On the steering bolt of a mini skateboard, a lock nut squeezes a rubber bushing, and this part spreads the nut's force over the bushing's end. The bolt is 8 mm across. The nut is M8, 13 mm across flats and 15 across corners. The bushing's end is 17 mm across and widens to 19 mm over its 11 mm height.

As the rider leans, the bushing is squeezed on one side and bulges, and must not creep out sideways. At full lean the steering arm's rim strikes this part, which ends the swing. It sits exposed near the road, in dust and damp. The yearly need is 200,000.

A flat washer would spread the force but let the bushing creep out, so this one is a shallow cup. Steel DC01 strip, 1 mm thick, is blanked, cupped in one draw, trimmed and pierced; at this number the press tool pays. Zinc plating protects it.

The cup is 23 mm across and 3.2 mm high. Its inner corner radius is 2 mm, two thicknesses, which the strip can take without tearing. That leaves a flat floor of 21 − 4 = 17 mm, just the size of the bushing's end, and an equal flat outside that holds the nut's 15 mm corners.

The wall reaches 2.2 mm down the bushing, with about 1.8 mm round it to bulge into before it is held. The turned rim also gives the arm a stiff edge to stop against. The 8.4 mm hole passes the bolt freely.

The model, in CadQuery:

```python
"""Cup washer."""

import cadquery as cq

CAP_D, CAP_T, CAP_H, CAP_R, CAP_HOLE = 23, 1, 3.2, 2, 8.4

r = CAP_D / 2

result = (
    cq.Workplane("XZ")
    .moveTo(CAP_HOLE / 2, 0)
    .lineTo(r - CAP_R - CAP_T, 0)
    .tangentArcPoint((r, CAP_R + CAP_T), relative=False)
    .lineTo(r, CAP_H)
    .lineTo(r - CAP_T, CAP_H)
    .lineTo(r - CAP_T, CAP_T + CAP_R)
    .tangentArcPoint((r - CAP_T - CAP_R, CAP_T), relative=False)
    .lineTo(CAP_HOLE / 2, CAP_T)
    .close()
    .revolve(360, (0, 0, 0), (0, 1, 0))
)
```
